One vacuum hose comes through a 50 mm wide steel post on a glass lifter's frame and has to be split to left and right, where two distribution fittings sit level with it. With the origin on the post's face, at the middle of an 18 mm hole, the hose's G1/8 fitting points straight out of that hole, the two outgoing lines leave along x at a height of 10 mm through G1/8 fittings, and the post offers M3 threads at 14 mm above and below the hole. The glass comes as near as 40 mm to the post, the line sees 75 kPa of vacuum and short blasts of air, and 200 are needed a year.

Three ports that meet inside one block need only straight drilling, so a piece of aluminium flat bar is enough. It is sawn, then drilled and tapped in a jig, with no casting to pay for.

The block is 20 mm thick, which puts the outgoing ports on its mid-height, 10 mm above the post, with about 5 mm of metal over and under each thread. With the screw heads it stands about 23 mm high, well short of the glass.

At 44 mm long it has room for an 8 mm thread at each end without cutting into the inlet. The inlet is tapped from below, and a 6 mm gallery joins all three. Two 3.4 mm holes at ±14 mm pass the M3 screws; a width of 40 mm keeps about 4 mm of metal outside them.

The part in CadQuery (millimetres):

```python
"""Vacuum manifold."""

import cadquery as cq

G18 = (9.73, 0.907, 8.8)
POINT = 0.3
VACUUM_BLOCK = (44, 40, 20)
VACUUM_SCREWS = 14
SIDES = (-1, 1)


def section(points):
    """Half a round piece, (radius, z), to be revolved."""
    return cq.Workplane("XZ").polyline(points).close()


def tapped(size, length, depth=None):
    """A thread given as (major, pitch, drill), in a hole that is drilled three pitches deeper."""
    major, pitch, d = size
    tip = depth or round(length + 3 * pitch + POINT * d, 1)
    points = [
        (0, 0),
        (major / 2, 0),
        (major / 2, length),
        (d / 2, length),
        (d / 2, tip - POINT * d),
        (0, tip),
    ]
    return section(points).revolve(360, (0, 0, 0), (0, 1, 0))


width, height, length = VACUUM_BLOCK

result = (
    cq.Workplane("XY")
    .box(width, height, length, centered=(True, True, False))
    .faces(">Z")
    .workplane(origin=(0, 0, length))
    .pushPoints([(0, s * VACUUM_SCREWS) for s in SIDES])
    .hole(3.4)
)

VACUUM_GALLERY = (
    cq.Workplane("YZ", origin=(width / 2, 0, length / 2))
    .circle(6 / 2)
    .extrude(-(width - 6))
)
result = result.cut(tapped(G18, 6.5, 16.5)).cut(VACUUM_GALLERY)

for s in SIDES:
    port = (
        tapped(G18, 8)
        .rotate((0, 0, 0), (0, 1, 0), -s * 90)
        .translate((s * width / 2, 0, length / 2))
    )
    result = result.cut(port)
```
